A spraying drone has two rotors that turn clockwise seen from above, each with two folding blades. Design the blade. Datum: its pivot axis; x toward the tip. The rotor's axis is at x = -36 mm.

- Rotor: 880 mm across. Each blade lifts 110 N at 4,000 rpm.
- Pivot: the washers leave 9 mm of height. A metal eyelet, 15 mm across with a 33 x 2 mm flange at mid-height, turns on the pivot and is to be built into the blade. The flange has six 5 mm holes.
- Hub: a fixed block, 28 mm wide with its corners rounded to 3 mm, begins 20.5 mm from the pivot. The blade must swing 111° to either side.
- Spray mist, chemicals, 0 to 40 °C.
- All blades must match closely in weight.
- 2,000 a year.

Blades that match in weight, with a twisted shape and 2,000 a year, point to one mould. Glass-filled nylon fills such a long, thin shape and flows through the eyelet's six holes, which locks it in.

The round eye is 40 mm across, 0.5 mm clear of the hub's block. From it a neck 30 x 6 mm leads into the blade. The chord is widest, 76 mm (73 mm seen from above), at x = 125. The angle falls from 18° at x = 85 to 6.5° at the tip, as the air speed rises.

The blade weighs about 100 g with its centre 184 mm from the rotor's axis, so it pulls 0.1 x 0.184 x 419² = 3.2 kN. That is about 21 MPa of tension in the neck. Lift adds bending there, so the neck's strength is to be tested.

The section is thickest at 30% of the chord, which keeps its mass forward against flutter; a spin test must prove the margin. The trailing edge keeps about 0.8 mm so that it fills. The mould parts along the mean surface, with its gate at the root.

The part in FreeCAD (millimetres):

```python
"""Clockwise blade."""

import math
import FreeCAD as App
import Part
from FreeCAD import Vector


def polar(r, degrees):
    return r * math.cos(math.radians(degrees)), r * math.sin(math.radians(degrees))


EYE_D = 40
EYE_T = 9
EYELET_D, EYELET_FLANGE_D, EYELET_FLANGE_T, EYELET_KEYS, EYELET_KEY_D, EYELET_KEY_R = 15, 33, 2, 6, 5, 12  # moulded into each eye, it takes the blade's pull
BLADE_ROWS = [(10, 15, -15, 6, 0, 0), (20, 15, -15, 6, 0, 0), (30, 15.5, -16.5, 6, 2, 0.2), (52, 20, -26, 6, 13, 0.8), (85, 27, -40, 6, 18, 1), (125, 29, -44, 6, 16, 1), (190, 25, -36, 5.6, 12, 1),
              (260, 20, -27, 4.5, 9.5, 1), (330, 15, -20, 3, 8, 1), (372, 11, -16, 2.4, 7.2, 1), (394, 7, -12, 2, 6.8, 1), (404, 1, -7, 1.6, 6.5, 1)]

EYELET_CORNER_R = 0.4


def make_blade_eyelet():
    """The blade's nylon flows through the holes in its flange."""
    barrel = Part.makeCylinder(EYELET_D / 2, EYE_T, Vector(0, 0, -EYE_T / 2))
    flange = Part.makeCylinder(EYELET_FLANGE_D / 2, EYELET_FLANGE_T, Vector(0, 0, -EYELET_FLANGE_T / 2))
    eyelet = barrel.fuse(flange).removeSplitter()
    corner = [e for e in eyelet.Edges
              if isinstance(e.Curve, Part.Circle)
              and abs(e.Curve.Radius - EYELET_D / 2) < 1e-5
              and abs(e.CenterOfMass.z - EYELET_FLANGE_T / 2) < 1e-5]
    eyelet = eyelet.makeFillet(EYELET_CORNER_R, corner)
    depth = EYELET_FLANGE_T + 1
    holes = []
    for k in range(EYELET_KEYS):
        x, y = polar(EYELET_KEY_R, 360 * (k + 0.5) / EYELET_KEYS)
        holes.append(Part.makeCylinder(EYELET_KEY_D / 2, depth, Vector(x, y, -depth / 2)))
    return eyelet.cut(holes)


CHORD_STATIONS = [(0, 0.34), (0.06, 0.72), (0.16, 0.97), (0.3, 1), (0.5, 0.76), (0.75, 0.34), (1, 0)]
EDGE_LAND, CAMBER = 0.8, 0.035


def blade_line(row, hand, face):
    """Points across one station on the upper face (1), the lower face (-1) or the mean line (0)."""
    x, lead, trail, thick, angle, foil = row
    points = []
    for share, full in CHORD_STATIONS:
        y = lead + (trail - lead) * share
        flat = 0.4 + 0.6 * math.sin(math.pi * share) ** 0.5 if 0 < share < 1 else 0.4
        depth = foil * (EDGE_LAND + (thick - EDGE_LAND) * full) + (1 - foil) * thick * flat
        points.append(Vector(x, hand * y, y * math.tan(math.radians(angle)) + foil * CAMBER * (lead - trail) * 4 * share * (1 - share) + face * depth / 2))
    return points


def blade_curve(points):
    curve = Part.BSplineCurve()
    curve.interpolate(Points=points, Parameters=[float(share) for share, _ in CHORD_STATIONS])
    return curve.toShape()


hand = -1

sections = []
for row in BLADE_ROWS:
    upper, lower = blade_line(row, hand, 1), blade_line(row, hand, -1)
    sections.append(Part.Wire([blade_curve(upper), Part.makeLine(upper[-1], lower[-1]), blade_curve(lower), Part.makeLine(lower[0], upper[0])]))
blade = Part.makeLoft(sections, True, False, False, 8)

eye_lower = Part.makeCone(EYE_D / 2 - 0.2, EYE_D / 2, EYE_T / 2, Vector(0, 0, -EYE_T / 2))
eye_upper = Part.makeCone(EYE_D / 2, EYE_D / 2 - 0.2, EYE_T / 2)
eye = eye_lower.fuse(eye_upper)

result = blade.fuse(eye).removeSplitter().cut(make_blade_eyelet())
Part.show(result)
```
